Two small drawers open through the sloping fascia of a laboratory instrument. Each needs a front that continues the fascia, joins the drawer's carrier and holds a latch lever.

Take x forward from the carrier's front face, z up from the fascia's underside, y from the drawer's middle.

- The fascia's outline: underside to (96.5, 0), face up to (116.5, 122) with a 20 mm outer radius there, then back at 35° to the end of the opening near (82, 147). The opening is 76 mm wide.
- The carrier has four holes for M3 screws at y = ±10, z = 11 and 35, with screws from behind.
- The latch lever is 44 mm wide and turns on a 4 mm pin at (22.5, −7).
- Pulled with up to 20 N; a hand may rest on it with 40 N. A separate stiffener will be welded inside.
- Painted like the fascia. 800 a year.

To look like part of the fascia, the front should be made like it: folded 1.5 mm steel, laser cut and powder coated. One strip follows the outline, from the sloping top lip over the nose and down the face, then back along the underside and up as a tab against the carrier.

It is 74 mm wide, 1 mm clear on each side of the opening. Behind the face the underside and the tab narrow to 40 mm, which frees the sides for two ears. These fold down from the underside with 45 mm between them, so the 44 mm lever turns freely, and 4.1 mm holes take its pin. Both holes are plugged for coating, because 0.06 mm of powder on the wall would leave 3.98 mm, too small for the 4 mm pin. Their walls stay bare steel, so they are greased when the pin goes in.

The tab has four clinch nuts, so the screws go in from the carrier's side and none shows. On its own the 40 mm strip would yield: 40 N at 116 mm gives 4.6 N·m, or 310 MPa in a section of 15 mm³. The welded stiffener has to carry that.

CAD program (CadQuery, mm):

```python
"""Drawer front.

x and z run from the instrument's origin: the brief's zero is at x = 507.5, z = 121.
"""

import math
import cadquery as cq

CHASSIS_T = 2
PANEL_T = 1.5
WAIST_Z = 121
BROW, NOSE, CHIN = (565, 285), (624, 243), (604, WAIST_Z)
NOSE_R = 20
FRONT_ROW = 438
TROUGH_LONG = 133
TROUGH_WALL = 2
ROOT_R = TROUGH_WALL / 2
DRAWER_HALF = 38
DRAWER_TOP = 30
CARRIER_HALF = TROUGH_LONG / 2 + ROOT_R + CHASSIS_T
FRONT_BACK, FRONT_TAB, FRONT_HOLES = FRONT_ROW + CARRIER_HALF, 163, [(y, z) for y in (-10, 10) for z in (132, 156)]
PIVOT = (530, 114)
CLINCH_HOLE = {3: 4.2, 4: 5.4, 6: 8.7}


def beside(corners, by):
    """The corners of a line to the left of the given one, by one distance."""
    points = [complex(*c) for c in corners]
    ways = [(b - a) / abs(b - a) for a, b in zip(points, points[1:])]
    mitres = [by * (b - a) / (b / a).imag for a, b in zip(ways, ways[1:])]
    moved = [p + m for p, m in zip(points, [1j * ways[0] * by, *mitres, 1j * ways[-1] * by])]
    return [(p.real, p.imag) for p in moved]


def round_edge(body, point, r):
    return body.edges(cq.selectors.NearestToPointSelector(point)).fillet(r)


# The bent panel, in side view
slope = math.atan2(BROW[1] - NOSE[1], NOSE[0] - BROW[0])
top = (BROW[0] + (DRAWER_TOP + 1) * math.cos(slope), BROW[1] - (DRAWER_TOP + 1) * math.sin(slope))
outer = [(FRONT_BACK, FRONT_TAB), (FRONT_BACK, WAIST_Z), CHIN, NOSE, top]
inner = beside(outer, PANEL_T)
bends = [PANEL_T, PANEL_T, NOSE_R - PANEL_T]  # inside radii

piece = cq.Workplane("XZ").polyline(outer + inner[::-1]).close().extrude(DRAWER_HALF - 1, both=True)
for (x, z), r in zip(inner[1:-1], bends):
    piece = round_edge(piece, (x, 0, z), r)
for (x, z), r in zip(outer[1:-1], bends):
    piece = round_edge(piece, (x, 0, z), r + PANEL_T)

# Narrow the tab and the floor behind the chin
piece = piece.cut(
    cq.Workplane("XY", origin=((FRONT_BACK + 590) / 2, 0, WAIST_Z))
    .pushPoints([(0, way * (20 + DRAWER_HALF) / 2) for way in (-1, 1)])
    .rect(590 - FRONT_BACK, DRAWER_HALF - 20)
    .extrude(170 - WAIST_Z)
)

# Pivot flanges, folded down from the floor
flange_top = WAIST_Z + PANEL_T
flange = (
    cq.Workplane("YZ", origin=(PIVOT[0] - 8, 0, 0))
    .polyline([
        (24, flange_top - 14),
        (24, flange_top),
        (24 - 3 * PANEL_T, flange_top),
        (24 - 3 * PANEL_T, WAIST_Z),
        (24 - PANEL_T, WAIST_Z),
        (24 - PANEL_T, flange_top - 14),
    ])
    .close()
    .extrude(16)
)
flange = round_edge(flange, (PIVOT[0], 24 - PANEL_T, WAIST_Z), PANEL_T)
flange = round_edge(flange, (PIVOT[0], 24, flange_top), 2 * PANEL_T)
piece = piece.union(flange).union(flange.mirror("XZ"))

# Pivot and clinch holes; the pivot holes are plugged for powder coating
piece = piece.cut(cq.Workplane("XZ").center(*PIVOT).circle(4.1 / 2).extrude(25, both=True))
piece = piece.cut(
    cq.Workplane("YZ", origin=(FRONT_BACK, 0, 0))
    .pushPoints(FRONT_HOLES)
    .circle(CLINCH_HOLE[3] / 2)
    .extrude(2, both=True)
)

result = piece
```
